- Sits on top of a mop's sliding spindle. A cam lifts the spindle by it, and a spring pushes it back down.
- Datum: spindle axis; z = 0 is where the cam touches with the mop down.
- Spindle: steel hexagon, 5 across flats, ending at z = 5. It turns at 180 rpm.
- Cam of glass-filled nylon, does not turn with the spindle. It bears from below between 7.3 and 10.8 from the axis, with up to 9.9 N, and lifts by 10. It is a round eccentric: at half lift its line of contact lies 5 to one side of the spindle axis.
- Spring above, bore 11.9, on a loose steel washer 10 x 16 x 0.3. It is solid at 6.0, and its upper seat is at z = 18.8.
- A peg inside the spring's top reaches down to z = 17.3.
- Damp, some dust, no grease.
- 400,000 a year, two in each product.

The head rubs on a nylon cam below and a steel washer above without grease, so it is acetal, injection moulded.

Height is scarce. Raised by 10, there is 18.8 - 10 = 8.8 for flange, washer and spring. A flange of 1.5 leaves 1.0 before the spring goes solid. It is strong enough: 9.9 N acts 4.4 outside the hub on about 12 of width, so 44 / 4.5 = 10 MPa. Its radius of 11.5 covers the cam's whole width at both ends of the lift. At half lift, 5 to the side, it covers all but the outer 0.4, and the other 3.1 carry the load; the lever is then 5.5, and the stress at most 9.9 x 5.5 / 4.5 = 12 MPa.

The hub is 9.4 across, so the washer slips over it and stays centred. It ends at 6.6, which leaves 0.7 under the peg when raised, and its chamfer leads washer and spring on.

A hexagon pocket 5 deep and 4.92 across flats presses onto the spindle. The closed top, 1.6 thick, sets the depth.

The model, in FreeCAD:

```python
"""Spindle head."""

import math

import FreeCAD as App
import Part
from FreeCAD import Vector

HEX = 5
HEAD_FLANGE = 1.5


def hexagon(across_flats):
    r = across_flats / 2 / math.cos(math.radians(30))
    points = [Vector(r * math.cos(math.radians(a)), r * math.sin(math.radians(a)), 0) for a in range(0, 360, 60)]
    return Part.Face(Part.makePolygon(points + points[:1]))


flange = Part.makeCone(11.5, 11.45, HEAD_FLANGE)
boss = Part.makeCone(4.7, 4.6, 6 - HEAD_FLANGE, Vector(0, 0, HEAD_FLANGE))
tip = Part.makeCone(4.6, 4, 0.6, Vector(0, 0, 6))
head = flange.multiFuse([boss, tip]).removeSplitter()

result = head.cut(hexagon(HEX - 0.08).extrude(Vector(0, 0, 5)))
Part.show(result)
```
